- Carries a sample under a light microscope and a written label at one end; used once. 20 million a year, one per product.
- Holders take a nominal 75 to 76.2 x 25 to 26 mm, ±0.5 mm, and 1.0 to 1.2 mm thick with label.
- Tightest rack: 1.5 mm slots, 26.3 mm between bottoms across, 76.7 mm along.
- Datum: label end and centreline. The label printer covers 1.5 to 18.5 mm from the end, 22 mm wide. A 24 x 50 mm cover glass lies flat beyond the label.
- The plain end spreads blood on an identical slide at 30 to 45°, keeping 1 mm inside its long edges.
- Loads: 3 N at the middle of a 60 mm span; 3 N from a stage arm at 45° on a corner.
- Meets water, ethanol and xylene, and bears −20 to 100 °C.
- Stacked face to face; handled with bare fingers.
- Sheet can be cut only in straight lines, edge to edge.

Xylene and the need for a stiff, clear plate point to soda-lime float glass, scored and snapped into rectangles and ground wet. I use 75 x 25 mm because a 26 mm slide at its upper tolerance would jam in the 26.3 mm rack. Sheet of 1.1 mm, good to 0.05 mm, stays inside the thickness band; 3 N over 60 mm stresses it to about 9 MPa.

The label is a screen-printed, baked epoxy coat, 0.02 mm high and ending 20 mm from the end. It covers the printer's field, leaves length for the cover glass and holds stacked slides apart at one end.

Bevels of 0.3 mm at 45° take the sharpness off the sides and ends and leave a 0.5 mm land. Each corner has an upright 45° flat with 2.2 mm legs. The flats shorten the spreading line to 21.2 mm, so the film stays 1.9 mm inside an equal slide's edges, and give the stage arm a face to push on.

The model, in FreeCAD:

```python
"""Slide.

The origin is the middle of the glass's underside. The label end, from which the brief measures,
is at x = -37.5, the centreline is y = 0, and the label faces up.
"""

import FreeCAD as App
import Part
from FreeCAD import Vector

LENGTH = 75
WIDTH = 25
THICKNESS = 1.1  # float sheet, which comes within 0.05
CLIP = 2.2  # leg of each 45 degree corner flat
BEVEL = 0.3  # 45 degrees along sides and ends, from both faces
PATCH_LENGTH = 20  # from the end of the plate
PATCH_HEIGHT = 0.02

slide = Part.makeBox(LENGTH, WIDTH, THICKNESS, Vector(-LENGTH / 2, -WIDTH / 2, 0))
level_edges = [e for e in slide.Edges if e.BoundBox.ZLength < THICKNESS / 2]
slide = slide.makeChamfer(BEVEL, level_edges)

# The corner flats are upright, and the bevels run out into them.
x, y = LENGTH / 2, WIDTH / 2
points = [
    Vector(x, y - CLIP, 0),
    Vector(x - CLIP, y, 0),
    Vector(-x + CLIP, y, 0),
    Vector(-x, y - CLIP, 0),
    Vector(-x, -y + CLIP, 0),
    Vector(-x + CLIP, -y, 0),
    Vector(x - CLIP, -y, 0),
    Vector(x, -y + CLIP, 0),
]
outline = Part.Face(Part.makePolygon(points + points[:1]))
outline = outline.extrude(Vector(0, 0, THICKNESS + PATCH_HEIGHT))
slide = slide.common(outline)

# The patch covers one end of the upper face, up to the bevels and corner flats.
# It is a coat of filled epoxy, drawn in one solid with the glass
patch = Part.makeBox(
    PATCH_LENGTH - BEVEL,
    WIDTH - 2 * BEVEL,
    PATCH_HEIGHT,
    Vector(-LENGTH / 2 + BEVEL, -WIDTH / 2 + BEVEL, THICKNESS),
)
patch = patch.common(outline)

result = slide.fuse(patch).removeSplitter()
Part.show(result)
```
